In an air cleaner's duct, a lever-lifted filter presses up against a soft seal. This piece backs the seal and parts dirty air from clean. The datum is the middle of its square air opening, level with its underside; x runs toward the duct's front wall.
- Filter: 300 × 300 mm, pressing on the outer 10 mm of its rim with up to 540 N in all.
- Seal: 8 mm foam with a 280 × 280 mm opening, glued under the whole piece. It is cut oversize and presses on the duct's walls, the frame and the hatch's seal, so it also closes this piece's corners.
- Duct walls: inner faces at y ±158.5 and x 153.25. Tapping screws of 2.9 mm come through the side walls at x ±85, z 11.
- At the rear, a 3 mm frame with an opening 306 mm wide; its outer face is at x −156.25.
- The access hatch is drawn against this piece by two M4 screws at y ±70, z 15.
- 200 m³/h passes through.
- The seal needs an even squeeze all round; bow is to stay well under 1 mm.
- 100 a year.

Bow is the problem. The opening for air is 270 × 270 mm, which leaves a front rim only 18 mm wide over a 317 mm span. It takes a quarter of the load, 135 N. As a flat 3 mm strip it would bend by centimetres and let the seal go.

So all four edges are folded up. With an 18 mm flange the front rim's stiffness rises about seventy times, and simple beam bending gives 0.28 mm. The corners are open and will add to that, so the bow has to be measured.

The material is 3 mm 5052 aluminium, which folds without cracking. The side flanges take the wall screws in 2.3 mm pilot holes. The rear flange is 24 mm high, passes through the frame's opening with 0.5 mm on each side, and ends flush with the frame. It has two holes for M4 clinch nuts, so the hatch pulls straight onto the line between dirty and clean air.

The part in CadQuery (millimetres):

```python
"""Sealing shelf. A pan on z = 0, whose four upturned flanges keep its rim flat over the H13 filter's seal. The rear one lies flush with the duct's frame and takes two of the hatch's screws."""

import cadquery as cq

CLINCH_HOLE = {3: 4.2, 4: 5.4}
SHEET = 1.5
DUCT_REAR = -318
DUCT_FRONT = -10
DUCT_HALF = 160
FRAME_T = 3
SHELF_T = 3
DUCT_X, DUCT_INSIDE = (DUCT_REAR + DUCT_FRONT - SHEET) / 2, DUCT_HALF - SHEET
SHELF_FLANGE = 18
SHELF_SCREW_DOWN = 11
SHELF_SCREW_PITCH = 170
SHELF_WINDOW = 270
SEALING_Z, SEALING_T, SEALING_LIP = 611, SHELF_T, 24
HATCH_WINDOW = (306, 284)
DIVIDER_Z, DIVIDER_PITCH = SEALING_Z + 15, 140  # two more screws draw the hatch onto the sealing shelf, which parts dirty from clean air
PILOT = 2.3


def folded(plane, axis, start, start_top, end, end_top, half_length):
    """A strip along axis with both edges bent up, from its outer faces and the tops of its flanges."""
    t = SEALING_T
    return (
        cq.Workplane(plane)
        .polyline([
            (start, start_top), (start, 0), (end, 0), (end, end_top),
            (end - t, end_top), (end - t, t), (start + t, t), (start + t, start_top),
        ])
        .close()
        .extrude(half_length, both=True)
        .edges(f"|{axis} and >>Z[1]").fillet(t)
        .edges(f"|{axis} and <Z").fillet(2 * t)
    )


SHELF_HALF, SHELF_W = DUCT_FRONT - SHEET - DUCT_X, HATCH_WINDOW[0] - 1

rear = -SHELF_HALF - FRAME_T
sides = folded("YZ", "X", -DUCT_INSIDE, SHELF_FLANGE, DUCT_INSIDE, SHELF_FLANGE, SHELF_HALF - 2 * SEALING_T - 0.5)
ends = folded("XZ", "Y", rear, SEALING_LIP, SHELF_HALF, SHELF_FLANGE, SHELF_W / 2)

window = (
    cq.Workplane("XY")
    .rect(SHELF_WINDOW, SHELF_WINDOW)
    .extrude(SEALING_T)
    .edges("|Z").fillet(10)
)
shelf_screws = (
    cq.Workplane("XZ")
    .pushPoints([(-SHELF_SCREW_PITCH / 2, SHELF_SCREW_DOWN), (SHELF_SCREW_PITCH / 2, SHELF_SCREW_DOWN)])
    .circle(PILOT / 2)
    .extrude(200, both=True)
)
hatch_screws = (
    cq.Workplane("YZ", origin=(rear + SEALING_T / 2, 0, DIVIDER_Z - SEALING_Z))
    .pushPoints([(-DIVIDER_PITCH / 2, 0), (DIVIDER_PITCH / 2, 0)])
    .circle(CLINCH_HOLE[4] / 2)
    .extrude(1.5 * SEALING_T, both=True)
)

result = sides.union(ends).cut(window).cut(shelf_screws).cut(hatch_screws)
```
